This housing joins a gearmotor, worm and wheel into one joint drive for a robot hand. Datum: wheel axis Y at the origin; worm axis parallel to Z at x = 9.0.

- Wheel: radius 6.95, width 4.4. It has teeth on one sector only, which never reaches the link dowel; the rest is a hub of radius 4.25, which clears it. Its 6.46 mm journals turn in the housing, within |y| = 5.2.
- Worm: 7.1 mm over its thread, up to z = 2.4.
- Worm bush: 8.5 mm seat, z = −7.8 to −5.7, with a 9.6 mm flange below.
- Thrust bearing: 12 mm, z = −13.6 to −9.1. Ring nut below it, M12.5 × 0.5, to z = −16.4.
- Gearhead: 13.0 mm, front at z = −16.7, located by an M2 set screw at z = −18.2.
- Mount: plane x = −2; two M2.5 at y = ±4.1, z = −11.2; 2.5 mm locating hole at z = −14.8.
- 2 mm link dowel at x = −1.40, z = 5.22.
- Stops the finger on a line from (3.9, 1.9) to (8.0, 3.1) in x, z.
- Loads: 1,010 N down on the nut; 770 N on the dowel.
- 12,000 a year.

Thin walls, two cheeks and a barrel in one small piece, 12,000 times a year, suit metal injection moulding in 420 stainless. Sintering cannot hold the gear centres, so the worm's bores and the journal seats are machined afterwards.

All the worm's parts go in from below through a stepped bore: 13.03 mm for the gearhead, the nut's thread, 12.1 mm for the bearing, then 8.5 mm for the bush. Over the thread the barrel's wall is 6.9 − 6.25 = 0.65 mm. Even if that ring took the whole thrust, it would see 1,010 / 26.9 = 38 MPa.

Two 2 mm cheeks rise round the wheel. Each has a 6.5 mm journal seat, a lobe for the link dowel and an arm that stops the finger. The dowel slides through both cheeks, so it is loaded in double shear. On the mounting face a short peg enters the locating hole, and bosses carry the two screw threads.

The part in build123d (millimetres):

```python
"""Worm case."""

import math
from build123d import *

MODULE = 0.6
TEETH = 20
WORM_PITCH_D = 6.0
WHEEL_PITCH_R = MODULE * TEETH / 2
CENTRES = WHEEL_PITCH_R + WORM_PITCH_D / 2
WORM_D = 7.1
WHEEL_R = 6.95
CASE_TOP = -5.7
WORM_BUSH = (7.2, 8.5, 2.6)
WORM_FLANGE = (9.6, 0.5)
COLLAR_T = 0.8
BEARING = (6.0, 12.0, 4.5)
NUT_THREAD = 12.5
NUT_H = 2.8
NUT_PILOT = 1.2
NUT_TRAVEL = 0.8
CASE_BORE = 12.1
BUSH_Z = CASE_TOP - WORM_BUSH[2]
BEARING_TOP = BUSH_Z - COLLAR_T
BEARING_Z = BEARING_TOP - BEARING[2]
WORM_END, NUT_TAPPED, SHOULDER_Z = BEARING_Z - NUT_H, BEARING_Z - NUT_PILOT + NUT_TRAVEL, BUSH_Z + WORM_FLANGE[1]
GEARHEAD_Z = WORM_END - 0.3
GEARHEAD_SEAT = (13.03, 3.2)
SET_SCREW = (2, 3.0)
SET_SCREW_Z = GEARHEAD_Z - 1.5
JOURNAL_SEAT = 6.5
CHEEK_Y, CHEEK_R, LOBE_R, LOBE_FLANK = (3.2, 5.2), 4.5, 1.85, 63.0
STOP_REACH, STOP_BEVEL, OVERRUN = (4.3, 8.6), (1.1, 1.2), 1.0  # each axis is zeroed on a stop that lies so many degrees past the open end of its range
CASE_FACE, CASE_HALF, CASE_FOOT, CASE_BOTTOM, GEAR_ROOM = -2.0, 6.1, -16.7, GEARHEAD_Z - GEARHEAD_SEAT[1], 0.2
BARREL_R, BARREL_EDGE, SLEEVE_R, SET_SCREW_LUG = 6.9, 1.7, 7.2, 3.6
CASE_SCREW = (4.1, -11.2)
CASE_BOSS_H = 4.0
CASE_PLATE = 1.8
CASE_RIB = 2.0
CASE_PILOT_Z = -14.8
CASE_PILOT_D = 2.5
ANCHOR = (5.4, 105.0)
ANCHOR_SEAT = 2.01  # this pin slides through both cheeks, and the walls of the finger round them keep it in
FINGER_LEAN = 9.5
DRIVE_TILT = 8.0  # the motors dip toward the palm, so that the worms lie under the knuckles
FINGER_OPEN = FINGER_LEAN + DRIVE_TILT
ROOT_EDGE = 0.7


def polar(radius, angle):
    return radius * math.cos(math.radians(angle)), radius * math.sin(math.radians(angle))


def swung(x, z, angle):
    return polar(math.hypot(x, z), math.degrees(math.atan2(z, x)) + angle)


def tan(angle):
    return math.tan(math.radians(angle))


def side_face(*runs):
    """A face in the XZ plane. Each run is a corner (x, z), or a list of points that a smooth curve joins."""
    edges, chain = [], [[Vector(x, 0, z) for x, z in (run if isinstance(run, list) else [run])] for run in runs]
    for run, following in zip(chain, chain[1:] + chain[:1]):
        if len(run) > 1:
            edges.append(Edge.make_three_point_arc(*run) if len(run) == 3 else Edge.make_spline(run))
        if (run[-1] - following[0]).length > 1e-6:
            edges.append(Edge.make_line(run[-1], following[0]))
    return Face(Wire(edges))


def plan_face(points, radius=0.0, x=0.0):
    """A face parallel to the YZ plane, at that x, through corners (y, z)."""
    face = Face(Wire.make_polygon([(x, y, z) for y, z in points]))
    return face.fillet_2d(radius, face.vertices()) if radius else face


def rod(diameter, start, end, end_diameter=None):
    start, end = Vector(start), Vector(end)
    plane, length = Plane(start, z_dir=end - start), (end - start).length
    return Solid.make_cone(diameter / 2, end_diameter / 2, length, plane) if end_diameter else Solid.make_cylinder(diameter / 2, length, plane)


def block(xs, ys, zs):
    return Solid.make_box(xs[1] - xs[0], ys[1] - ys[0], zs[1] - zs[0], Plane((xs[0], ys[0], zs[0])))


def turned(profile):
    """A solid of revolution about Z from corners (radius, z)."""
    return Solid.revolve(side_face(*profile), 360, Axis.Z)


ANCHOR_AT = polar(*ANCHOR)
PITCH = {2: 0.4, 2.5: 0.45, 3: 0.5, 4: 0.7}


def bore(at, into, diameter, depth, **more):
    return {"at": Vector(at), "along": Vector(into).normalized(), "d": diameter, "depth": depth, **more}


def tapped(at, into, size, thread, depth=None, pitch=None):
    pitch = pitch or PITCH[size]
    return bore(at, into, round(size - pitch, 2), depth or round(thread + 2 * pitch, 1), tap=size, tap_depth=thread, pitch=pitch)


def drilled(hole):
    """The room of a drilled hole, with its thread at the major diameter, its countersink and the drill's point."""
    r, depth = hole.get("ream", hole["d"]) / 2, hole["depth"]
    wide = hole.get("tap", 2 * r) / 2
    mouth = [(hole["countersink"] / 2 + 0.5, -0.5), (wide, hole["countersink"] / 2 - wide)] if "countersink" in hole else [(wide, -0.5)]
    thread = [(wide, hole["tap_depth"]), (r, hole["tap_depth"])] if "tap" in hole else []
    seam = hole["along"].cross(Vector(0, 0, 1)) if abs(hole["along"].Z) < 0.9 else None
    return turned([(0, -0.5), *mouth, *thread, (r, depth), (0, depth + r * tan(31))]).moved(Location(Plane(hole["at"], x_dir=seam, z_dir=hole["along"])))


def case_holes():
    """The seats of the worm's bush and of the journals, which give the centre distance, and the holes of the link's pin and of the screws."""
    reamed = lambda at, into, size, depth: bore(at, into, round(size - 0.2, 1), depth, ream=size)
    through = lambda at, size: reamed((at[0], CHEEK_Y[1], at[1]), (0, -1, 0), size, 2 * CHEEK_Y[1] + 1)
    screws = [tapped((CASE_FACE, side * CASE_SCREW[0], CASE_SCREW[1]), (1, 0, 0), 2.5, 4.3, 5.0) for side in (-1, 1)]
    return [reamed((CENTRES, 0, SHOULDER_Z), (0, 0, 1), WORM_BUSH[1], CASE_TOP - SHOULDER_Z + 0.8), through((0, 0), JOURNAL_SEAT), through(ANCHOR_AT, ANCHOR_SEAT),
            *screws, tapped((CASE_FACE + CASE_PLATE, 0, SET_SCREW_Z), (1, 0, 0), SET_SCREW[0], 3.8)]


def case_bores(stock=0.0):
    """The worm's bore from below: the gearhead's seat, the ring nut's thread, the bearing's room and the bush's seat."""
    steps = [(GEARHEAD_SEAT[0], GEARHEAD_Z), *([] if stock else [(NUT_THREAD, NUT_TAPPED)]), (CASE_BORE, SHOULDER_Z), (WORM_BUSH[1], CASE_TOP)]
    starts = [CASE_BOTTOM - 1, *(end for _, end in steps)]
    return turned([(0, starts[0]), *((diameter / 2 - stock, z) for (diameter, end), start in zip(steps, starts) for z in (start, end)), (0, CASE_TOP)]).moved(Pos(CENTRES, 0, 0))


def case_cheek(side):
    """A plate from the foot up round the axle, with the lobe of the link's pin and the arm that stops the finger."""
    (inner, outer), foot = CHEEK_Y, CASE_SCREW[1] + CASE_BOSS_H / 2
    lobe_flanks = [Vector(ANCHOR_AT) + Vector(polar(LOBE_R, ANCHOR[1] + turn * LOBE_FLANK)) for turn in (-1, 1)]
    stop_foot, stop_tip = (swung(x, ROOT_EDGE, FINGER_OPEN - OVERRUN) for x in STOP_REACH)
    with BuildPart() as cheek:
        with BuildSketch(Plane.XZ.offset(-outer if side > 0 else inner)):
            Circle(CHEEK_R)
            with Locations(ANCHOR_AT):
                Circle(LOBE_R)
            Polygon((CASE_FACE, foot), (stop_tip[0], foot), stop_tip, stop_foot, *lobe_flanks, polar(CHEEK_R, ANCHOR[1] + LOBE_FLANK), (CASE_FACE, 0), align=None)
        extrude(amount=outer - inner)
        with BuildSketch(Plane.XY.offset(CASE_TOP)):
            corners = [(stop_tip[0] - STOP_BEVEL[0], side * outer), (stop_tip[0], side * (outer - STOP_BEVEL[1])), (stop_tip[0], side * outer)]
            Polygon(*corners[::side], align=None)
            with Locations((CENTRES, 0)):
                Circle(WORM_D / 2 + GEAR_ROOM)
        extrude(amount=stop_tip[1] - CASE_TOP, mode=Mode.SUBTRACT)
    return cheek.part


def case_pocket():
    """Between the two screws' bosses."""
    half, low = CASE_SCREW[0] - CASE_BOSS_H / 2, CASE_SCREW[1] - CASE_BOSS_H / 2
    return block((CASE_FACE + CASE_PLATE, CENTRES - BARREL_R - 0.05), (-half, half), (low, low + CASE_BOSS_H))


def case_blank(stock=0.0):
    (inner, outer), boss, sleeve = CHEEK_Y, CASE_SCREW[1] - CASE_BOSS_H / 2, GEARHEAD_Z + 0.5
    barrel = [(0, CASE_BOTTOM), (SLEEVE_R, CASE_BOTTOM), (SLEEVE_R, sleeve), (BARREL_R, sleeve + 1), (BARREL_R, CASE_TOP - BARREL_EDGE), (BARREL_R - BARREL_EDGE, CASE_TOP), (0, CASE_TOP)]
    with BuildPart() as case:
        add(turned(barrel).rotate(Axis.Z, 180).moved(Pos(CENTRES, 0, 0)))
        add(rod(2 * (WHEEL_R + GEAR_ROOM), (0, -inner, 0), (0, inner, 0)), mode=Mode.SUBTRACT)
        add(block((CASE_FACE, CENTRES), (-CASE_HALF, CASE_HALF), (boss, boss + CASE_BOSS_H)))
        add(case_pocket(), mode=Mode.SUBTRACT)
        add(Solid.extrude(plan_face([(-CASE_HALF, boss), (-CASE_SCREW[0], CASE_FOOT), (CASE_SCREW[0], CASE_FOOT), (CASE_HALF, boss)], x=CASE_FACE), (CASE_PLATE, 0, 0)))
        add(block((CASE_FACE, CENTRES), (-CASE_RIB / 2, CASE_RIB / 2), (CASE_FOOT, boss)))
        add(block((CASE_FACE + CASE_PLATE, CENTRES), (-SET_SCREW_LUG / 2, SET_SCREW_LUG / 2), (CASE_BOTTOM, CASE_BOTTOM + SET_SCREW_LUG)))
        add([case_cheek(side) for side in (1, -1)])
        add(turned([(0, 0), (CASE_PILOT_D / 2 - 0.03, 0), (CASE_PILOT_D / 2 - 0.03, 0.7), (CASE_PILOT_D / 2 - 0.33, 1.0), (0, 1.0)]).moved(Location(Plane((CASE_FACE, 0, CASE_PILOT_Z), z_dir=(-1, 0, 0)))))
        add(case_bores(stock), mode=Mode.SUBTRACT)
        add(rod(JOURNAL_SEAT - 2 * stock, (0, -outer, 0), (0, outer, 0)), mode=Mode.SUBTRACT)
    return case.part


with BuildPart() as case:
    add(case_blank())
    for hole in case_holes():
        add(drilled(hole), mode=Mode.SUBTRACT)

result = case.part
```
